Under the belly of a pool robot a fast brush sweeps dirt off the floor toward the suction slots. Needed is its soft sweeping part. Datum: robot centre, floor; mm.

- Shaft: stainless hexagon, 10 across flats, axis across the robot at 28 above the floor, 135 rpm. The part is pushed on from the end and must not slip or need fasteners.
- Length available: between two journals, from 7 to 131.7 off the centre plane.
- Channel around it: roof 59 above the floor, side walls 31.5 either side of the axis.
- It must touch the floor along its whole length, pass over grit, small stones and drain edges, and not scratch a vinyl liner.
- Always in chlorinated or salt water.
- 80,000 a year.

Reach is fixed between floor and roof: 28 mm down to the floor, 31 mm up to the roof. Fins of 30 mm radius bend by 2 mm on the floor and still clear the roof by 1 mm.

They have to yield without scratching, so the part is silicone, pressed in one piece. Six fins, 1.8 mm thick, stand on a 19 mm body. Nine slits, 9 mm deep, split each fin's edge into ten fingers. A stone then lifts one or two fingers while the rest keep sweeping. Slits at the same places in all six fins would leave nine strips of floor, each 1.8 mm wide, that are never touched. So the slits of every other fin stand 3 mm further along the shaft, and its fingers sweep what the others miss.

The bore is a hexagon of 9.8 mm on a 10 mm shaft. The stretch holds it in place and the flats drive it. At 124.7 mm long it fills the space between the journals. The mould is four jaws closing round a hexagonal pin from each end.

CAD program (FreeCAD, mm):

```python
"""Active fins, drawn about the shaft's axis as z, with z = 0 at the robot's centre plane; the floor lies 28 mm from the axis."""

import math
import FreeCAD as App
import Part
from FreeCAD import Vector

ACTIVE_D, ACTIVE_FINS, ACTIVE_X = 60, 6, (7, 131.7)  # the floor bends its fins by 2 mm
ACTIVE_HEX = 10


def polar(r, angle, z=0):
    return Vector(r * math.cos(math.radians(angle)), r * math.sin(math.radians(angle)), z)


def prism(points, direction):
    """The polygon through the points, extruded along the direction."""
    return Part.Face(Part.makePolygon(points + points[:1])).extrude(direction)


def round_pattern(shape, count, start=0):
    return [shape.rotated(Vector(0, 0, 0), Vector(0, 0, 1), start + 360 * k / count) for k in range(count)]


(x0, x1), tip, count = ACTIVE_X, ACTIVE_D / 2, 10


def fin(shift):
    corners = [(8, x0), (tip, x0 + 0.3)]
    for k in range(1, count):
        x = x0 + shift + (x1 - x0) * k / count
        corners += [(tip, x - 0.9), (tip - 9, x - 0.7), (tip - 9, x + 0.7), (tip, x + 0.9)]
    corners += [(tip, x1 - 0.3), (8, x1)]
    return prism([Vector(a, 0.9, b) for a, b in corners], Vector(0, -1.8, 0))


fins = Part.makeCylinder(19 / 2, x1 - x0, Vector(0, 0, x0))

# The slits of every other fin are shifted, so that its fingers sweep what the others miss
fins = fins.multiFuse(
    round_pattern(fin(0), ACTIVE_FINS // 2)
    + round_pattern(fin(3), ACTIVE_FINS // 2, 360 / ACTIVE_FINS)
).removeSplitter()

flats = ACTIVE_HEX - 0.2
hexagon = [polar(flats / math.sqrt(3), 60 * k, x0) for k in range(6)]
fins = fins.cut(prism(hexagon, Vector(0, 0, x1 - x0)))

result = fins
Part.show(result)
```
